A robot backs on to a dock, whose contact presses on this strip and feeds 42 V at 3 A. Datum: distances behind the robot's axis.

- Insulating block: 88 wide, its sides parallel. M3 threads in each side at 194 and 205. Its rounded rear lip has a radius of 225 about the axis; its front face lies at 187.
- Round drum cover: outside radius 225, with a slot 98 wide and 12 high. The dock's contact is flat, so the strip must stand proud of the drum and give a little.
- Supply lead: M3 ring terminal, 6 across, bolted on in front of the block, on the right. A steel plate begins at 157.
- A second strip lies 23 mm above or below.
- Wiped with disinfectant; touched many times a day.
- Two in each robot: 800 a year.

It must conduct, spring and resist disinfectant, so I take phosphor bronze, 0.5 mm thick and 8 mm high, with nickel plating. The blank is laser-cut and formed into a wide U that clips round the block.

The front is an arc that stands about 2 mm proud of the drum. Behind it remains a gap of 1.5 to 1.9 mm to the block's lip, less only at the bends. The strip bends when the dock presses, and the lip stops it before it is bent for good. In the slot it has 2 mm above and below.

Two screws hold each leg, so it cannot swivel and touch the other strip. The right leg runs on past the block to 174 mm, and the terminal is bolted to this free tail, where a nut fits behind it.

At a screw hole 4.6 × 0.5 = 2.3 mm² is left, which carries 3 A at 1.3 A/mm².

CAD program (OpenSCAD, mm):

```openscad
// Charging contact.

$fn = 96;

THIN = 2;
CLEAR_3 = 3.4;  // clearance hole for M3, ISO 273 medium
CONTACT_W = 88;
CONTACT_H = 8;
CONTACT_T = 0.5;
CONTACT_BEND = 1.5;
CONTACT_R = 227;
CONTACT_ROLL = 205;
// two screws hold each leg; the lug is bolted to a free tail
CONTACT_SCREW_Y = [-205, -194];
CONTACT_LUG_Y = -179;
CONTACT_TAIL_Y = -174;
BLOCK_POST_H = 30;
BATTERY = [190, 300, 72];  // its maker's layout: 10 x 16 cells of size 18650, of the light kind with 1.3 Ah and 38 g
PAD_GAP = 5;
GATE_Y = BATTERY[1] / 2 + PAD_GAP;
BLOCK_BACK = -GATE_Y - THIN - BLOCK_POST_H;

r = CONTACT_R - CONTACT_T;
x = CONTACT_W / 2;
y = -sqrt(r * r - x * x);
tilt = atan(-x / y);  // slope of the back where it meets the legs
bend_y = y + CONTACT_BEND * tan((90 - tilt) / 2);
roll_y = y + x * x / y + CONTACT_ROLL / cos(tilt);

// Points of an arc from angle a to angle b.
function arc(centre, radius, a, b, steps = 32) =
    [for (i = [0:steps])
        let (t = a + (b - a) * i / steps)
        centre + radius * [cos(t), sin(t)]];

// The run of the strip from tail to tail, moved outwards by a distance.
function back(by) = concat(
    [[x + by, CONTACT_TAIL_Y]],
    arc([x - CONTACT_BEND, bend_y], CONTACT_BEND + by, 0, tilt - 90),
    arc([0, roll_y], CONTACT_ROLL + by, tilt - 90, -tilt - 90, 64),
    arc([CONTACT_BEND - x, bend_y], CONTACT_BEND + by, -tilt - 90, -180),
    [[-x - by, BLOCK_BACK - 1]]
);

function reversed(points) = [for (i = [len(points) - 1:-1:0]) points[i]];

module contact() {
    difference() {
        linear_extrude(CONTACT_H, center = true)
            polygon(concat(back(0), reversed(back(CONTACT_T))));

        for (hole_y = concat(CONTACT_SCREW_Y, [CONTACT_LUG_Y]))
            translate([0, hole_y, 0])
                rotate([0, 90, 0])
                    cylinder(d = CLEAR_3, h = 2 * CONTACT_W, center = true);
    }
}

contact();
```
